This pinion takes the swing motor's torque into the robot's slewing reducer. Measure everything from the motor's flange face, along the shaft.

The shaft is 22 mm across and 35 mm long, with a 6 mm key and an M6 thread in its end. The motor's pilot stands out 5 mm. The driven gear has 78 teeth of module 2 and a 20° pressure angle. It lies between 38 and 52 mm, with its axis 98 mm from the shaft. The pinion runs in a 48 mm bore, 62 mm deep, in grease. From 56 mm on, the reducer's body, 182 mm across on the gear's axis, reaches into that bore.

Peak torque is 12 N m, in both directions, at up to 4,020 rpm. Nothing preloads this pair, so its play shows directly at the tool: keep the pinion's share near 0.1 mm. We build 300 a year.

A 98 mm centre distance with 78 teeth of module 2 leaves 20 teeth for the pinion. Its tip is 44 mm across, 2 mm clear of the bore all round.

At 12 N m the tooth force is 12 / 0.020 = 600 N. Over 14 mm of contact that bends the teeth at about 600 / (14 x 2 x 0.32) = 67 MPa. Wear matters more, so I use 16MnCr5, case-hardened. The piece is turned, hobbed, slotted, hardened, and its bore ground. The teeth are cut 0.1 mm thin to give the permitted play.

They run from 37 to 54 mm and overlap the gear at both ends, and stop 2 mm short of the reducer's body. The hub is 34 mm across, under the 35 mm root, so the hob runs out freely. The keyway ends in a turned groove, 4 mm wide and 28.6 mm across, which frees the slotting tool's chips. An M6 screw through the end holds the pinion on the shaft.

The part in build123d (millimetres):

```python
"""Base pinion."""

import math
from typing import NamedTuple
from build123d import *

LEAD = 0.5  # lead-in chamfer
CLEAR = {3: 3.4, 4: 4.5, 5: 5.5, 6: 6.6, 8: 9, 10: 11, 12: 13.5, 16: 17.5}


def flat(z, way=1, x=0, y=0):
    return Plane((x, y, z), (1, 0, 0), (0, 0, way))


def polar(r, angle):
    return r * math.cos(math.radians(angle)), r * math.sin(math.radians(angle))


def grid(w, h, x=0, y=0):
    return [(x + i * w / 2, y + j * h / 2) for i, j in ((1, 1), (-1, 1), (-1, -1), (1, -1))]


class Servo(NamedTuple):
    frame: float
    pilot: float
    pilot_l: float
    pcd: float
    m: int  # flange screws
    flange_t: float
    shaft: float
    shaft_l: float
    key: float
    key_l: float
    end_m: int  # thread in the shaft's end
    stator_l: float
    brake_l: float
    cap_d: float
    length: float
    plug_d: float


class Cycloid(NamedTuple):
    """Measured along the axis from the output face, toward the motor."""

    flange_d: float
    flange: tuple
    body_d: float
    body: tuple
    hub_d: float
    bore: float
    case_pcd: float
    case_n: int
    case_m: int
    out_pcd: float
    out_n: int
    out_m: int
    out_depth: float
    module: float
    gear: tuple  # where the first spur stage lies
    teeth: tuple  # input gear, driven gear
    dowel: float  # in the output, on its bolt circle
    backlash: float = 0.06  # of the module, off the input gear, whose teeth are hardened after hobbing
    own_backlash: float = 0.06  # and off the unit's own gears


SERVO_130 = Servo(130, 110, 5, 145, 8, 12, 22, 35, 6, 22, 6, 108, 26, 94, 178, 24)
CYCLOID_50 = Cycloid(222, (34, 58), 182, (10, 78), 160, 66, 208, 8, 8, 128, 8, 10, 20, 2, (82, 96), (20, 78), 8, 0.05, 0.02)  # no weight takes up its play


def outline(points, on=Plane.XY):
    """A face through points (x, y), or (x, y, radius) where the corner is rounded."""
    face = Face(Wire.make_polygon([p[:2] for p in points]))
    for x, y, *radius in points:
        if radius and radius[0]:
            face = face.fillet_2d(radius[0], [min(face.vertices(), key=lambda v: math.hypot(v.X - x, v.Y - y))])
    return on * (face if face.normal_at().Z > 0 else -face)


def corners(profile):
    """A turned section (diameter, z), or (diameter, z, chamfer), as points (radius, z) with the chamfers cut."""
    spots, out = [Vector(p[0] / 2, p[1]) for p in profile], []
    for k, (p, here) in enumerate(zip(profile, spots)):
        near = (spots[k - 1], spots[(k + 1) % len(spots)])
        out += [here + (n - here).normalized() * p[2] for n in near] if len(p) > 2 and p[2] else [here]
    return [(p.X, p.Y) for p in out]


def turned(profile):
    """The half section of a turned piece, to be revolved about z."""
    return outline(corners(profile), Plane.XZ)


class Pinion(NamedTuple):
    servo: Servo
    unit: Cycloid
    hub_d: float
    hub: tuple
    teeth: tuple  # from, to

    @property
    def relief(self):
        """The groove at the end of the bore: it is deeper than the keyway, which runs out into it."""
        return 2 * key_depth(self.servo) + 1

    @property
    def section(self):
        m, z, tip = self.unit.module, self.unit.teeth[0], self.teeth[1]
        stem = m * (z - 4)
        neck = [(self.hub_d, self.hub[1], 2), (stem, self.hub[1]), (stem, self.teeth[0])] if self.hub[1] < self.teeth[0] else [(self.hub_d, self.hub[1])]
        hole, floor = CLEAR[self.servo.end_m], self.servo.shaft_l
        return [(self.servo.shaft, self.hub[0], LEAD), (self.hub_d, self.hub[0], LEAD), *neck, (m * (z + 2), self.teeth[0]), (m * (z + 2), tip, LEAD),
                (hole, tip), (hole, floor), (self.relief, floor), (self.relief, floor - CHIP_ROOM), (self.servo.shaft, floor - CHIP_ROOM)]


PINION_J1 = Pinion(SERVO_130, CYCLOID_50, 34, (8, 37), (37, 54))
CHIP_ROOM = 4  # the width of that groove


def gear_face(unit, teeth, backlash, on):
    """An involute gear of 20 degrees, with a tooth on +x."""
    module = unit.module
    r = module * teeth / 2
    base, root, tip = r * math.cos(math.radians(20)), r - 1.25 * module, r + module
    involute = lambda radius: math.degrees(math.tan(a := math.acos(min(base / radius, 1))) - a)
    half = lambda radius: math.degrees((math.pi / 2 - backlash) * module / (2 * r)) + involute(r) - involute(radius)
    low = max(base, root + 0.3 * module)
    foot = half(low) + math.degrees(0.22 * module / root)
    edges = []
    for k in range(teeth):
        middle = 360 * k / teeth
        flank = lambda way: [polar(radius, middle + way * half(radius)) for radius in (low, (low + tip) / 2, tip)]
        a, b = flank(-1), flank(1)
        edges += [Edge.make_line(polar(root, middle - foot), a[0]), Edge.make_three_point_arc(*a), Edge.make_line(a[2], b[2]), Edge.make_three_point_arc(*b[::-1]),
                  Edge.make_line(b[0], polar(root, middle + foot)), Edge.make_line(polar(root, middle + foot), polar(root, middle + 360 / teeth - foot))]
    return on * Face(Wire(edges))


def key_depth(servo):
    """From the axis to the floor of the hub's keyway."""
    return servo.shaft / 2 + {3: 1.4, 5: 2.3, 6: 2.8}[servo.key]


def keyway(servo, z0, z1):
    extrude(outline(grid(key_depth(servo), servo.key, key_depth(servo) / 2), flat(z0)), z1 - z0, mode=Mode.SUBTRACT)


pinion = PINION_J1

z0, z1 = pinion.teeth
with BuildPart() as gear:
    revolve(turned(pinion.section), Axis.Z)
    gaps = outline(grid(60, 60), flat(z0)) - gear_face(pinion.unit, pinion.unit.teeth[0], pinion.unit.backlash, flat(z0))
    extrude(gaps, z1 - z0, dir=(0, 0, 1), mode=Mode.SUBTRACT)
    keyway(pinion.servo, pinion.hub[0], pinion.servo.shaft_l - CHIP_ROOM)

result = gear.part
```
